- Where it goes: over the vertical propeller of a small underwater vehicle, in the top of its foam float, just where a hand takes hold.
- Seat in the float: 51.2 mm across at the bottom, 4 mm deep, above a 47.5 mm well.
- Below: a 45 mm propeller. Its hub, 10 mm across, ends 1.4 mm under the seat; its blades end about 7 mm under it.
- A 12 mm test finger must not enter, and the propeller's stream of about 1 m/s must pass both ways with little loss.
- Load: a hand pressing on the middle with 50 N.
- Sun, fresh and sea water. It is never removed.
- 300 a year.

A flat grille at 300 a year needs no mould. It is laser-cut from 4 mm frosted acrylic, which stands sun and water and lies flush in its seat, where it is bonded.

The disc is 51 mm across. Its rim, 2.5 mm wide, rests on the ledge round the well. One ring and six spokes, all 2.5 mm wide, divide the opening. The gaps measure 7 and 7.5 mm across, so a 12 mm finger stays out. About 62% of the well's area remains open.

The middle is a 12 mm disc with a 5 mm hole. It lies over the propeller's hub, where little water flows anyway, and ties the spokes together.

With 50 N on the middle, each spoke carries 8.3 N over 17 mm. Held at both ends, it sees 71 N mm on a section of 6.7 mm³, or 11 MPa. Acrylic breaks at around 70 MPa.

The model, in CadQuery:

```python
"""Guard."""

import cadquery as cq

GUARD_D = 51
GUARD_T = 4
GUARD_RINGS, GUARD_BAR, GUARD_SPOKES, GUARD_EYE = [(6, 13.5), (16, 23)], 2.5, 6, 5


guard = cq.Workplane("XY").circle(GUARD_D / 2).extrude(GUARD_T)
for inner, outer in GUARD_RINGS:
    guard = guard.cut(cq.Workplane("XY").circle(outer).circle(inner).extrude(GUARD_T))

spoke = (
    cq.Workplane("XY")
    .center(GUARD_D / 4 - 0.5, 0)
    .rect(GUARD_D / 2 - 1, GUARD_BAR)
    .extrude(GUARD_T)
)
for i in range(GUARD_SPOKES):
    guard = guard.union(spoke.rotate((0, 0, 0), (0, 0, 1), 90 + i * 360 / GUARD_SPOKES))

result = guard.cut(cq.Workplane("XY").circle(GUARD_EYE / 2).extrude(GUARD_T))
```
